We need the cover that closes the top of a vacuum valve and holds its drive nut. It stays on the air side. Heights are from the top face of the bellows plate below it.

- Plate: 57 mm across, 4 mm thick, with a central recess 33 mm wide and 2 mm deep. A 23 mm guide flange stands in the recess, up to 0.5 mm below the face.
- Body flange under the plate: 5 mm thick, tapped through with four M4 holes on a 50 mm circle, at 45° to the side port. The plate has clearance holes.
- Bronze nut: 23 mm shoulder from 2.5 to 4 mm, then a knurled 20.03 mm body up to 12.5 mm.
- Knob: comes down to 13.5 mm.

The nut pushes up with 1.6 kN at worst. Each stroke moves about 10 cm³ of air in and out of the bellows below, which must breathe. The body is baked to 150 °C. The valve's weight limit, clamp included, leaves about 60 g here. 3,000 a year.

Since no vacuum touches this part, it need not be stainless. Its volume is about 20 cm³: 54 g in 6061, against some 160 g in steel. It is turned, drilled, milled, tumbled and anodised, with the nut's seat masked so that the press fit keeps its size.

A 32.9 mm spigot, 1.2 mm long, centres it in the plate. The 24 mm bore clears the guide flange and takes the nut's shoulder, which bears upwards on a step at 4 mm. Above that, 5.2 mm of 20 mm hole grips the nut.

The bonnet is 57 mm across, like the plate, and 9.5 mm thick. On the 50 mm circle, 7 mm screw heads reach exactly to the rim, so the 8 mm counterbores run out through it. They are 4.5 mm deep and sink the 4 mm heads. The 5 mm left below makes M4 x 14 screws end flush under the flange: 5 + 4 + 5. Each carries 400 N.

A 1.5 mm hole lets the bellows breathe; otherwise its air would have to pass the greased thread.

The model, in FreeCAD:

```python
"""Bonnet."""

import FreeCAD as App
import Part
from FreeCAD import Vector

EDGE, FIT = 0.3, 0.1  # broken edges; play in sockets and guides
TOP_D, TOP_Z, TOP_T = 57, 75.5, 5
PLATE_Z, PLATE_T = TOP_Z + TOP_T, 4
BONNET_Z, BONNET_T = PLATE_Z + PLATE_T, 9.5
SCREWS = 4
SCREW_CIRCLE = 50
SCREW_HOLE = 4.5
NOTCH_W, NOTCH = 8, 4.5
REGISTER_D = 33
SPIGOT = 1.2
BONNET_BORE = 24
VENT_D, VENT_R = 1.5, 14.5
NUT_D = 20
SHOULDER_T = 1.5
STOP_Z = 87
SHOULDER_Z = STOP_Z + SHOULDER_T
SCREW_PLACES = [
    App.Placement(Vector(0, 0, 0), App.Rotation(Vector(0, 0, 1), 45 + i * 360 / SCREWS))
    * App.Placement(Vector(SCREW_CIRCLE / 2, 0, 0), App.Rotation())
    for i in range(SCREWS)
]


def rim(part, d, z):
    """The round edges of diameter d at height z."""
    return [e for e in part.Edges if isinstance(e.Curve, Part.Circle) and abs(e.Curve.Radius - d / 2) < 1e-4 and abs(e.Curve.Center.z - z) < 1e-4]


def barrel(d, z0, z1):
    """A cylinder on the z axis from z0 to z1."""
    return Part.makeCylinder(d / 2, z1 - z0, Vector(0, 0, z0))


bonnet = barrel(TOP_D, 0, BONNET_T)
bonnet = bonnet.fuse(barrel(REGISTER_D - FIT, -SPIGOT, 0)).removeSplitter()
bonnet = bonnet.cut(barrel(NUT_D, -SPIGOT, BONNET_T))
bonnet = bonnet.cut(barrel(BONNET_BORE, -SPIGOT, SHOULDER_Z - BONNET_Z)).removeSplitter()
bonnet = bonnet.makeChamfer(EDGE, rim(bonnet, TOP_D, 0) + rim(bonnet, TOP_D, BONNET_T) + rim(bonnet, NUT_D, SHOULDER_Z - BONNET_Z))

# screw notches, round on the inside and open at the rim
r, z = NOTCH_W / 2, BONNET_T - NOTCH
profile = Part.Wire([
    Part.Arc(Vector(0, r, z), Vector(-r, 0, z), Vector(0, -r, z)).toShape(),
    Part.LineSegment(Vector(0, -r, z), Vector(NOTCH_W, -r, z)).toShape(),
    Part.LineSegment(Vector(NOTCH_W, -r, z), Vector(NOTCH_W, r, z)).toShape(),
    Part.LineSegment(Vector(NOTCH_W, r, z), Vector(0, r, z)).toShape(),
])
notch = Part.Face(profile).extrude(Vector(0, 0, NOTCH + 1))
hole = barrel(SCREW_HOLE, -SPIGOT - 1, BONNET_T + 1)
for place in SCREW_PLACES:
    bonnet = bonnet.cut(notch.transformed(place.toMatrix()))
    bonnet = bonnet.cut(hole.transformed(place.toMatrix()))

vent = barrel(VENT_D, -SPIGOT - 1, BONNET_T + 1)
bonnet = bonnet.cut(vent.translated(Vector(-VENT_R, 0, 0)))  # the inside of the bellows breathes here

result = bonnet.removeSplitter()
Part.show(result)
```
